Design the bracket that holds one jaw and its cylinder on a grab's head. Datum: R from the grab's centre line, Z from the jaw's pivot.

- **Jaw pivot:** R180, Z0. The hub is 91 mm wide and needs 1 mm of end play. Pin collars with 35 mm pilots enter from both sides.
- **Cylinder pin:** R242, Z74, with the same pilots. The cylinder hangs inside and swings 60° outward.
- **Deck above:** Z66 to 81, edge at R130.
- **Tie plate below:** Z-51 to -39, 116 mm wide, ending at R163.
- **Oil block:** 80 mm wide, 94 mm high, slides in through one bracket.
- **Hoses:** two of 13.4 mm pass over the cylinder's eye, up to Z145, and need cover from falling stones as far out as that pin. Feed hoses with 22 mm nuts enter at 45° between neighbouring brackets, at Z-19.
- **Load:** the cylinder pushes up with 41 kN; the pivot is pushed down with 43 kN.
- 600 a year.

Two cheeks must hold both pins in line, and something must roof the hoses. One folded blank does both: 6 mm S355, laser-cut, with two bends at the eaves and one at the ridge. The cheeks stand 92 mm apart inside, which gives the hub its 1 mm of play and lets the 80 mm block through.

The cylinder's push bears on two pilots: 20,600 / (35 × 6) = 98 MPa.

The hood slopes at 35° to a ridge at about Z172, above the hoses. It covers R120 to R243 and leaves the front open for the swinging cylinder.

A notch 10 mm deep takes the deck's edge, so the grab's weight bears on plate as well as weld. The foot stands on the tie plate from R84.

Above that foot the inner edge slopes back to R135. Carried straight up at R84, its corner would be only 23 mm from the feed hose's axis, too close to turn a spanner on the nut.

The part in build123d (millimetres):

```python
"""Bracket. Two cheeks and their gabled hood, folded from one plate."""

from math import cos, radians, tan
from build123d import *

PIVOT = (180, 0)
UPPER_PIN = (242, 74)
PLATE = 6
BRACKET_HALF, EAVES, ROOF_SLOPE, BEND_R = 52, 139, 35, 9
HOOD_IN, HOOD_OUT = 120, 243
NOSE, NOSE_R, CHIN, CHIN_R = (284, 74), 20, 232, 48
WINDOW_OUT, WINDOW_TOP, WINDOW_LOW, WINDOW_RISE, WINDOW_R = 135, 39, -10, 7, 10
TAIL_IN, TAIL_LAND = 84, 4
DECK_T = 15
DECK_Z = 66
DECK_HALF = 130
LOWER_T = 12
LOWER_Z = -51
LOWER_ARM = 163
LOWER_TOP = LOWER_Z + LOWER_T
CUT_PLAY = 0.3  # of a pilot or a plate in a laser-cut opening
MAIN_D = 25
PIN_D = 20
PIVOT_COLLAR = (41, 10, 35, PLATE, MAIN_D)
UPPER_COLLAR = (40, 10, 35, 17, PIN_D)


def corner(sketch, near):
    """The sketch's corner that lies at a point."""
    return sketch.vertices().sort_by_distance((*near, 0))[0]


RIDGE = EAVES + BRACKET_HALF * tan(radians(ROOF_SLOPE))
CHEEK_TOP = EAVES - (BEND_R + PLATE) * tan(radians(90 - ROOF_SLOPE) / 2)  # the cheek's slant ends where the eaves bend begins


def cheek_outline(top):
    """A cheek from the side, with its two collar holes, drawn on upward to top."""
    window = [(WINDOW_OUT, WINDOW_TOP), (WINDOW_OUT, WINDOW_LOW)]
    notch_top, notch_low = DECK_Z + DECK_T, DECK_Z - CUT_PLAY
    with BuildSketch() as cheek:
        Polygon((HOOD_IN, top), (HOOD_IN, notch_top), (DECK_HALF, notch_top), (DECK_HALF, notch_low), (HOOD_IN, notch_low),
                (HOOD_IN, WINDOW_TOP + WINDOW_RISE), *window, (TAIL_IN, LOWER_TOP + TAIL_LAND), (TAIL_IN, LOWER_TOP),
                (LOWER_ARM, LOWER_TOP), (LOWER_ARM, LOWER_Z), (CHIN, LOWER_Z), NOSE, (HOOD_OUT, CHEEK_TOP), (HOOD_OUT, top), align=None)
        fillet(corner(cheek, (CHIN, LOWER_Z)), CHIN_R)
        fillet(corner(cheek, NOSE), NOSE_R)
        fillet([corner(cheek, point) for point in window], WINDOW_R)
        for centre, collar in ((PIVOT, PIVOT_COLLAR), (UPPER_PIN, UPPER_COLLAR)):
            with Locations(centre):
                Circle((collar[2] + CUT_PLAY) / 2, mode=Mode.SUBTRACT)
    return cheek.sketch


with BuildPart() as bracket:
    with BuildSketch(Plane.YZ):
        for inset, mode in ((0, Mode.ADD), (PLATE, Mode.SUBTRACT)):
            half, ridge = BRACKET_HALF - inset, RIDGE - inset / cos(radians(ROOF_SLOPE))
            eaves = ridge - half * tan(radians(ROOF_SLOPE))
            with BuildSketch(mode=mode) as gable:
                Polygon((half, LOWER_Z), (half, eaves), (0, ridge), (-half, eaves), (-half, LOWER_Z), align=None)
                fillet(gable.vertices().sort_by(Axis.Y)[2:], BEND_R + PLATE - inset)
    extrude(amount=NOSE[0])
    extrude(Plane.XZ * cheek_outline(RIDGE), amount=2 * BRACKET_HALF, both=True, mode=Mode.INTERSECT)

result = bracket.part
```
